- Lid of a drive tray, and the main path for the drive's heat: 4 W steady, 8 W in bursts, to air at 1 m/s.
- Datum: x from the middle, y forward from the tray's rear edge, z up from its open underside. Nothing may stand below z 0.
- Tray walls: inner faces at x ±15.9.
- Front: a fixed 1.5 mm pin along x at y 100, z 1.85, free over 26.4 mm. The lid must swing about it and lift off by hand.
- Rear: two sprung latches with outer faces at x ±13.7. Their barbs are 1.6 mm long at y 5.3, reach x ±14.35 and hold with their upper faces at z 4.2.
- Chips: z 2.2 to 2.7, between y 17 and 85, reached through a soft pad that pushes back with about 10 N.
- A drive holder comes down to z 1.5.
- An earthing spring touches the lid just above the pin, so that spot must conduct.
- 20,000 a year.

Spreading heat sideways from a few chips calls for aluminium, and the folds call for a grade that bends: 5052-H32, 0.8 mm thick, from a progressive die. It is anodised, with the hook masked so that the earthing spring meets bare metal.

The plate is 31.4 mm wide at its sides and lies 0.2 mm inside the tray's open face. Between y 19 and 96.5 its sides fold up to z 3.5 and stiffen it against the pad. Its inner face, at z 1, stays flat for the pad and clears the drive holder.

At the front a hook 26 mm wide curls over the pin with an inner radius of 0.8 mm. It is open on one side, so the lid lifts off once swung wide. At the rear two ears rise to z 5.4, each with an eye 2.4 x 1.4 mm for a latch barb. A tab 1.2 mm long gives a fingernail its hold. Reliefs separate ears and sides, so each bends cleanly.

CAD program (CadQuery, mm):

```python
"""Cover. Heat spreader and lid. Its hook, left bare for the earth finger, reaches round the cover pin; swung wide it lifts away, so no stop can be forced."""

from math import cos, radians, sin
import cadquery as cq

COVER_T, COVER_R, COVER_Z, COVER_W, COVER_Y, LIFT_W, LIFT_L = 0.8, 0.8, 0.2, 31.4, 2, 17, 1.2
SIDE_YS, SIDE_Z, RELIEF = (19, 96.5), 3.5, 1
EAR_X, EAR_YS, EAR_Z, EYE_L, EYE_ZS = 14.65, (3, 7.6), 5.4, 2.4, (2.8, 4.2)
HOOK_WIDTH = 26
HOOK_ANGLE = 70
HOOK_DROP = 25
HOOK_L = 0.9
HINGE_Y, HINGE_Z = 100, 1.85  # the cover pin
RISER = (HINGE_Z + COVER_R - COVER_Z - (2 * COVER_R + COVER_T) * (1 - cos(radians(HOOK_ANGLE)))) / sin(radians(HOOK_ANGLE))
RISER_Y = HINGE_Y - (2 * COVER_R + COVER_T) * sin(radians(HOOK_ANGLE)) - RISER * cos(radians(HOOK_ANGLE))


def outline(corners):
    """A face from its corners: (x, y), or (x, y, radius) where rounded."""
    points = [c[:2] for c in corners]
    face = cq.Sketch().polygon(points + points[:1])
    for x, y, radius in (c for c in corners if len(c) == 3):
        face = face.vertices(cq.selectors.NearestToPointSelector((x, y, 0))).fillet(radius).reset()
    return face


def both_sides(corners):
    return corners + [(-x, *rest) for x, *rest in reversed(corners)]


def across(y):
    """The x-z plane at y. It faces the rear."""
    return cq.Workplane("XZ", origin=(0, y, 0))


def channel(half, base, lip, t, r):
    """Section of a folded channel, from the outer face of its base to the edge of its lips."""
    inner = base + (t if lip > base else -t)
    return outline([(-half, lip), (-half, base, r + t), (half, base, r + t), (half, lip),
                    (half - t, lip), (half - t, inner, r), (t - half, inner, r), (t - half, lip)])


def cover_plan(ear, side):
    """Half of the cover from its lift tab to the foot of its hook, with ear and side reaching out so far."""
    edge, root = COVER_W / 2 - 0.4, EAR_X - COVER_R - 2 * COVER_T
    (e0, e1), (s0, s1) = EAR_YS, SIDE_YS
    return [(LIFT_W / 2 - 1, COVER_Y - LIFT_L, 2), (LIFT_W / 2 + 1, COVER_Y, 2), (root, COVER_Y, 0.4), (root, e0, 0.4), (ear, e0), (ear, e1),
            (root, e1, 0.4), (root, e1 + RELIEF, 0.4), (edge, e1 + RELIEF, 0.4), (edge, s0 - RELIEF, 0.4), (root, s0 - RELIEF, 0.4), (root, s0, 0.4),
            (side, s0), (side, s1), (HOOK_WIDTH / 2, s1, 0.4), (HOOK_WIDTH / 2, RISER_Y)]


edge, tangent = COVER_W / 2, COVER_R + COVER_T


def foot(r, heading):
    """Point (y, z) on the bend at the foot of the hook, where it runs at this heading."""
    a = radians(heading)
    return RISER_Y + r * sin(a), COVER_Z + tangent - r * cos(a)


def crown(r, heading):
    """Point (y, z) on the bend round the cover pin, where it runs at this heading."""
    a = radians(heading)
    return HINGE_Y - r * sin(a), HINGE_Z + r * cos(a)


cover = (
    cq.Workplane("XY", origin=(0, 0, COVER_Z))
    .placeSketch(outline(both_sides(cover_plan(EAR_X - tangent, edge - tangent))))
    .extrude(COVER_T)
)
for half, (y0, y1), z in ((edge, SIDE_YS, SIDE_Z), (EAR_X, EAR_YS, EAR_Z)):  # stiffening sides, latch ears
    cover = cover.union(across(y0).placeSketch(channel(half, COVER_Z, z, COVER_T, COVER_R)).extrude(y0 - y1))

eyes = (
    cq.Workplane("YZ")
    .center(sum(EAR_YS) / 2, sum(EYE_ZS) / 2)
    .rect(EYE_L, EYE_ZS[1] - EYE_ZS[0])
    .extrude(edge, both=True)
)
cover = cover.cut(eyes)

middle = (HOOK_ANGLE - HOOK_DROP) / 2
hook = (
    cq.Workplane("YZ")
    .moveTo(*foot(tangent, 0))
    .threePointArc(foot(tangent, HOOK_ANGLE / 2), foot(tangent, HOOK_ANGLE))
    .lineTo(*crown(COVER_R, HOOK_ANGLE))
    .threePointArc(crown(COVER_R, middle), crown(COVER_R, -HOOK_DROP))
    .polarLine(HOOK_L, -HOOK_DROP)
    .polarLine(COVER_T, 90 - HOOK_DROP)
    .lineTo(*crown(tangent, -HOOK_DROP))
    .threePointArc(crown(tangent, middle), crown(tangent, HOOK_ANGLE))
    .lineTo(*foot(COVER_R, HOOK_ANGLE))
    .threePointArc(foot(COVER_R, HOOK_ANGLE / 2), foot(COVER_R, 0))
    .close()
    .extrude(HOOK_WIDTH / 2, both=True)
)

result = cover.union(hook)
```
